Body of the direction changer in a water-driven pool cleaner. It feeds two forward jets, or a backing nozzle, and a small turbine. Datum: valve axis, z=0 on the inlet's axis, x to the nose, mm.

- Inlet: 18 mm plug with O-ring, face x=-35, 8 long; tie screws (-28,±21).
- Lid: face z=11.5, 40 mm plug with O-ring; screws (-10,±28), (24,±30), (76,0); 3 mm pegs (7,29), (64,-22).
- Base seats: z=-20, at (-10,±28), (76,0).
- Spindle: journal 19.7 at z=-9, 19.0 at z=-42.5. Its 120° shutter sweeps radius 12 to 19.5 at z=-9, centred aft while backing. Its port, z=-10.5 to -21.5, then faces 15° off the nose, toward +y.
- Turbine: 40 mm, at (49.35,14.05), vanes z=-2.3 to 6.1, hub seated at z=3, on a 3 mm pin with its foot at z=-3.
- Forward jet tips: ABS, 10.5 mm spigots, seats 22 mm out, z=-34.5, headings 160° and 200°.

1 bar. Straight slides only. 20,000 a year.

ABS is stiff, moulds accurately and lets the jet tips be cemented in. The chamber is 40 mm across. Its wall thins to 2 mm at the lid's O-ring, where 1 bar gives 0.1 × 21.6/2 = 1.1 MPa.

The forward duct opens in the chamber's floor over 80 degrees. The 120 degree shutter overlaps it by 20 degrees at each end, so the duct is fully shut in the middle of backing. Opposite, a channel leads to the spindle's port. A long sleeve guides the journal with 0.2 mm of play and needs no seal.

One straight side core forms the inlet's socket, the port and, across the chamber, the turbine's jet, which narrows to 2 mm. It meets the wheel 14 mm off its axis. The turbine's well is 45 mm wide, and eight 5.5 mm holes in its floor let the spent water out.

The forward tips' sockets would need slanted cores, so they are drilled in a jig after moulding.

CAD program (build123d, mm):

```python
"""Water housing. The valve chamber with the spindle's sleeve, the forward duct and the nozzle's channel under it, and the turbine's well, on a plate with three legs."""

import math
from build123d import *

WALL = 2.5
DRAFT = 1.0
BORE_DRAFT = 0.6
PILOT_D = 2.8
BOSS_D = 7
FIT = 0.2
RIB = 1.4
GLAND = 1.55
GLAND_WIDTH = 2.7
LEAD_IN, LEAD_IN_ANGLE, GLAND_STEP = 1.5, 20, 2
GLAND_DEPTH = GLAND_STEP + GLAND_WIDTH
PLUG_D = 18
PLUG_LENGTH = 8
SOCKET_D = 26
LEG_Z = -20
RUNNING = 0.2  # the spindle's journal tapers with its bore and needs no seal; it leaks up to 3 L/min at 0.7 bar
MODULE, PINION_TEETH, WHEEL_TEETH, OUTPUT_TEETH = 0.8, 11, 37, 49
WEB = 2
HUB_D = 7
PIN_D = 3
PIN_PRESS = 0.04
STAGE = MODULE * (PINION_TEETH + WHEEL_TEETH) / 2
TRAIN_ANGLES = (-12, 70)
PIN_C = Vector(MODULE * (PINION_TEETH + OUTPUT_TEETH) / 2, 0)
PIN_B = PIN_C + Vector(STAGE, 0).rotate(Axis.Z, TRAIN_ANGLES[0])
PIN_A = PIN_B + Vector(STAGE, 0).rotate(Axis.Z, TRAIN_ANGLES[1])
THIN = 2.2
CHAMBER_D, CHAMBER_FLOOR_Z, CHAMBER_WALL, HOUSING_TOP_Z = 40, -9, 3.7, 11.5
SOCKET_X, PORT_D, PORT_Z = -35, 14, -1.5
TIES, TIE_END_Z = [(-28, -21), (-28, 21)], -13  # two screws tie the housing to the manifold's ears, across the plug
OPENING_RADII, DUCT_ANGLE, CHANNEL_ANGLE, CHANNEL_FLOOR_Z = (12, 19.2), 80, 54, -22
BACKING_ANGLE = 15  # from the nose to the middle of the nozzle's sweep, so that backing also turns the module
FORWARD_ANGLES, FORWARD_Z, FORWARD_SEAT_R, DUCT_FLOOR_Z = (160, 200), -34.5, 22, -40.3
FORWARD_SEAT = 3.5
FORWARD_FLANGE_D = 13
FORWARD_SOCKET_D = 10.5
SLEEVE_END_Z = DUCT_FLOOR_Z - THIN
TURBINE_D = 40
TURBINE_WELL_D = 45
WELL_FLOOR_Z = -4.5
TURBINE_SEAT_Z = 3
DRIVE_JET_D, DRIVE_JET_MOUTH_D, DRIVE_JET_Z, DRIVE_DUCT_WIDTH = 2, 4.4, 2, 8
EXHAUST_D, EXHAUST_CIRCLE, GRIT_HOLE_D = 5.5, 19, 2
BRAKE_RIBS = 8
BRAKE_RIB_H = 1.5
COLUMNS = [(-10, -28), (-10, 28), (76, 0), (24, -30), (24, 30)]
HOUSING_LEGS = COLUMNS[:3]
DOWELS, DOWEL_H = [(7, 29), (64, -22)], 2.5  # pegs on both faces of the lid, which set housing and case to it within 0.05
LUG_D = 10
END_PLAY = 0.5
PINS = [(PIN_A, -3), (PIN_B, 8.5), (PIN_C, 12.5)]  # with the height of the foot
SPINDLE_LOW_D = 16
THRUST_H = 1.5
NOZZLE_TOP_Z = SLEEVE_END_Z - THRUST_H - END_PLAY


def taper(length, angle=DRAFT):
    return abs(length) * math.tan(math.radians(angle))


def heading(angle):
    return Vector(1, 0).rotate(Axis.Z, angle)


def cone(d, z0, z1, at=(0, 0), angle=DRAFT):
    """An upright round that is d across at z0 and narrows toward z1; a negative angle widens it."""
    plane = Plane((*tuple(at)[:2], z0), x_dir=(1, 0, 0), z_dir=(0, 0, z1 - z0))
    if not angle:
        return Solid.make_cylinder(d / 2, abs(z1 - z0), plane)
    return Solid.make_cone(d / 2, d / 2 - taper(z1 - z0, angle), abs(z1 - z0), plane)


def turned(profile, axis=Axis.Z):
    """A solid of revolution from (radius, place along the axis) points, about Z or X."""
    points = [(r, 0, s) if axis == Axis.Z else (s, r, 0) for r, s in profile]
    return Solid.revolve(Face(Wire.make_polygon(points)), 360, axis)


def rib(centre, length, angle, z_root, z_edge, root=RIB):
    """A drafted rib from its root to its free edge."""
    lean = 2 * taper(z_edge - z_root, BORE_DRAFT)
    wires = [Wire.make_rect(length - less, root - less).moved(Location((*tuple(centre)[:2], z), (0, 0, angle))) for z, less in ((z_root, 0), (z_edge, lean))]
    return Solid.make_loft(wires, ruled=True)


def sector(r0, r1, angle, middle, z0, z1, draft=BORE_DRAFT):
    """An upright part of a ring, which narrows on all sides from z0 to z1."""
    inner, outer = ([Vector(r, 0, z0).rotate(Axis.Z, middle + k * angle / 2) for k in (-1, 0, 1)] for r in (r0, r1))
    face = Face(Wire([Edge.make_line(inner[0], outer[0]), Edge.make_three_point_arc(*outer), Edge.make_line(outer[2], inner[2]), Edge.make_three_point_arc(*inner[::-1])]))
    return Solid.extrude_taper(face if z1 > z0 else -face, (0, 0, z1 - z0), draft) if draft else Solid.extrude(face, (0, 0, z1 - z0))


def gland(d, mouth, way, room=GLAND):
    """The profile of the bore round an O-ring on a plug of d, from its mouth to its floor."""
    r = d / 2 + room
    return [(r + taper(LEAD_IN, LEAD_IN_ANGLE), mouth), (r + taper(GLAND_WIDTH, BORE_DRAFT), mouth + way * LEAD_IN), (r, mouth + way * GLAND_DEPTH)]


def pilot_hole(at, z_mouth, z_floor):
    """A cored hole for a tapping screw, with its lead-in."""
    way, r = math.copysign(1, z_floor - z_mouth), PILOT_D / 2
    return turned([(0, z_mouth), (r + 0.5, z_mouth), (r, z_mouth + way * 0.6), (r - taper(z_floor - z_mouth, BORE_DRAFT), z_floor), (0, z_floor)]).moved(Location(tuple(at)[:2]))


def journal_radius(z):
    """The spindle's journal tapers down to the step that shuts the nozzle's gland."""
    return SPINDLE_LOW_D / 2 + GLAND - FIT / 2 + taper(z - NOZZLE_TOP_Z + GLAND_STEP, BORE_DRAFT)


FORWARD_SEATS = [Rotation(0, 0, angle + 180) * Location((-FORWARD_SEAT_R, 0, FORWARD_Z)) for angle in FORWARD_ANGLES]


def pin_seat(at, z_mouth, z_floor, play=FIT / 2):
    """A seat for the end of a gear pin or for a peg, with its lead-in."""
    d, way = PIN_D + play, math.copysign(0.4, z_floor - z_mouth)
    return turned([(0, z_mouth), (d / 2 + 0.4, z_mouth), (d / 2, z_mouth + way), (d / 2, z_floor), (0, z_floor)]).moved(Location(tuple(at)[:2]))


def chamber_radius(z):
    """The chamber narrows from the lid's gland to its floor."""
    return (CHAMBER_D + FIT) / 2 - taper(HOUSING_TOP_Z - GLAND_DEPTH - z)


def housing_side_core():
    """The socket for the manifold's plug with its port, and the drive jet, which one core forms through the chamber."""
    socket, wall = (PLUG_D + FIT) / 2, CHAMBER_D / 2
    seat, mouth = SOCKET_X + PLUG_LENGTH + 0.5, PIN_A.X - math.sqrt((TURBINE_WELL_D / 2) ** 2 - PIN_A.Y ** 2)
    plug = turned([(0, SOCKET_X), *gland(PLUG_D, SOCKET_X, 1), (socket + taper(PLUG_LENGTH / 2, BORE_DRAFT), SOCKET_X + GLAND_DEPTH), (socket, seat), (0, seat)], Axis.X)
    port = turned([(0, seat), (PORT_D / 2 + 0.4, seat), (PORT_D / 2, -wall - 2), (PORT_D / 2 - 0.2, -wall * 3 / 4), (0, -wall * 3 / 4)], Axis.X)
    jet = turned([(0, -wall * 3 / 4), (DRIVE_JET_MOUTH_D / 2 + 0.4, -wall * 3 / 4), (DRIVE_JET_MOUTH_D / 2, wall), (DRIVE_JET_D / 2, mouth), (DRIVE_JET_D / 2 - taper(2), mouth + 2), (0, mouth + 2)], Axis.X)
    return plug, port.moved(Location((0, 0, PORT_Z))), jet.moved(Location((0, 0, DRIVE_JET_Z)))


def round_well(r, turn=0.0):
    """Places round the turbine, one for each brake rib, with their angles; the first rib points at PIN_B."""
    angles = [TRAIN_ANGLES[1] + 180 + 360 * (k + turn) / BRAKE_RIBS for k in range(BRAKE_RIBS)]
    return [(PIN_A + Vector(r, 0).rotate(Axis.Z, angle), angle) for angle in angles]


def housing_holes():
    """The spindle's bearing, the well's outlets, and the hole at its rim that lets grit out."""
    top, end = (journal_radius(z) + RUNNING / 2 for z in (CHAMBER_FLOOR_Z - 0.4, SLEEVE_END_Z))
    bearing = turned([(0, CHAMBER_FLOOR_Z), (top + 0.4, CHAMBER_FLOOR_Z), (top, CHAMBER_FLOOR_Z - 0.4), (end, SLEEVE_END_Z), (0, SLEEVE_END_Z)])
    outlets = [(EXHAUST_D, at) for at, _ in round_well(EXHAUST_CIRCLE / 2, 0.5)] + [(GRIT_HOLE_D, round_well(TURBINE_D / 2 + 1, 0.5)[4][0])]
    return [bearing, *(cone(d, WELL_FLOOR_Z - THIN, WELL_FLOOR_Z, at, 0) for d, at in outlets)]


drilled = True

outer, floor, sleeve = CHAMBER_D / 2 + CHAMBER_WALL, CHAMBER_FLOOR_Z - WALL, journal_radius(SLEEVE_END_Z) + WALL
(near, far), well, post = OPENING_RADII, TURBINE_WELL_D / 2, HUB_D / 2
with BuildPart() as housing:
    with BuildSketch():
        Polygon(TIES[0], COLUMNS[0], COLUMNS[3], DOWELS[1], COLUMNS[2], COLUMNS[4], COLUMNS[1], TIES[1], (-CHAMBER_D / 4, 0), align=None)
        offset(amount=LUG_D / 2)
    extrude(amount=-THIN)
    add(turned([(0, HOUSING_TOP_Z), (outer - taper(HOUSING_TOP_Z), HOUSING_TOP_Z), (outer, 0), (outer - taper(floor), floor), (sleeve + taper(floor - SLEEVE_END_Z, BORE_DRAFT), floor),
                (sleeve, SLEEVE_END_Z), (0, SLEEVE_END_Z)]))
    add(sector(near - WEB, outer - 0.5, DUCT_ANGLE + 20, 180, floor, SLEEVE_END_Z))
    add(sector(near - WEB, far + WALL, CHANNEL_ANGLE + 20, BACKING_ANGLE, floor, CHANNEL_FLOOR_Z - THIN))
    add(turned([(0, SOCKET_X), (SOCKET_D / 2, SOCKET_X), (SOCKET_D / 2, SOCKET_X + PLUG_LENGTH + 0.5), (SOCKET_D / 2 - WALL, SOCKET_X + PLUG_LENGTH + 2), (SOCKET_D / 2 - WALL, 0), (0, 0)], Axis.X))
    add([cone(TURBINE_WELL_D + 2 * WALL, 0, z, PIN_A) for z in (HOUSING_TOP_Z, WELL_FLOOR_Z - THIN)])
    with BuildSketch(Plane.YZ):
        with BuildLine():
            side = DRIVE_DUCT_WIDTH / 2
            Polyline((-side + 0.1, DRIVE_JET_Z), (-side, 0), (side, 0), (side - 0.1, DRIVE_JET_Z))
            ThreePointArc((side - 0.1, DRIVE_JET_Z), (0, DRIVE_JET_Z + side - 0.2), (-side + 0.1, DRIVE_JET_Z))
        make_face()
    extrude(amount=PIN_A.X)
    add([cone(BOSS_D, HOUSING_TOP_Z, 0, at, -BORE_DRAFT) for at in COLUMNS + DOWELS])
    add([cone(BOSS_D, z, -THIN, at, -BORE_DRAFT) for places, z in ((HOUSING_LEGS, LEG_Z), (TIES, TIE_END_Z)) for at in places])
    add(cone(TURBINE_WELL_D, WELL_FLOOR_Z, HOUSING_TOP_Z, PIN_A, -DRAFT), mode=Mode.SUBTRACT)
    add([rib(at, well - post + 2, angle, WELL_FLOOR_Z, WELL_FLOOR_Z + BRAKE_RIB_H) for at, angle in round_well((well + post) / 2)])
    add(cone(HUB_D, WELL_FLOOR_Z, TURBINE_SEAT_Z, PIN_A))
    add(pin_seat(PIN_A, TURBINE_SEAT_Z, PINS[0][1], -PIN_PRESS), mode=Mode.SUBTRACT)
    add(turned([(0, HOUSING_TOP_Z), *gland(CHAMBER_D, HOUSING_TOP_Z, -1), *((chamber_radius(z), z) for z in (HOUSING_TOP_Z - GLAND_DEPTH, CHAMBER_FLOOR_Z)), (0, CHAMBER_FLOOR_Z)]), mode=Mode.SUBTRACT)
    add(sector(near, far, DUCT_ANGLE, 180, CHAMBER_FLOOR_Z, DUCT_FLOOR_Z), mode=Mode.SUBTRACT)
    add(sector(SPINDLE_LOW_D / 2, far, CHANNEL_ANGLE, BACKING_ANGLE, CHAMBER_FLOOR_Z, CHANNEL_FLOOR_Z), mode=Mode.SUBTRACT)
    add(list(housing_side_core()), mode=Mode.SUBTRACT)
    # A flat seat and a socket for each forward tip
    seat_top = FORWARD_Z + FORWARD_FLANGE_D / 2 + FIT
    seat = FORWARD_SEAT_R + WEB / 2 - taper(seat_top - SLEEVE_END_Z, BORE_DRAFT)
    add([rib(heading(angle) * seat, FORWARD_FLANGE_D + WALL, angle + 90, SLEEVE_END_Z, seat_top, WEB) for angle in FORWARD_ANGLES], mode=Mode.SUBTRACT)
    if drilled:
        add([Solid.make_cylinder(FORWARD_SOCKET_D / 2, FORWARD_SEAT + 1, Plane.YZ.offset(-FIT)).moved(place) for place in FORWARD_SEATS], mode=Mode.SUBTRACT)
    add(housing_holes(), mode=Mode.SUBTRACT)
    add([pilot_hole(at, HOUSING_TOP_Z, 0.5) for at in COLUMNS + DOWELS], mode=Mode.SUBTRACT)
    add([pin_seat(at, HOUSING_TOP_Z + FIT, HOUSING_TOP_Z - DOWEL_H - FIT) for at in DOWELS], mode=Mode.SUBTRACT)
    add([pilot_hole(at, LEG_Z, -THIN - 0.5) for at in HOUSING_LEGS] + [pilot_hole(at, 0, TIE_END_Z + 1.5) for at in TIES], mode=Mode.SUBTRACT)

result = housing.part
```
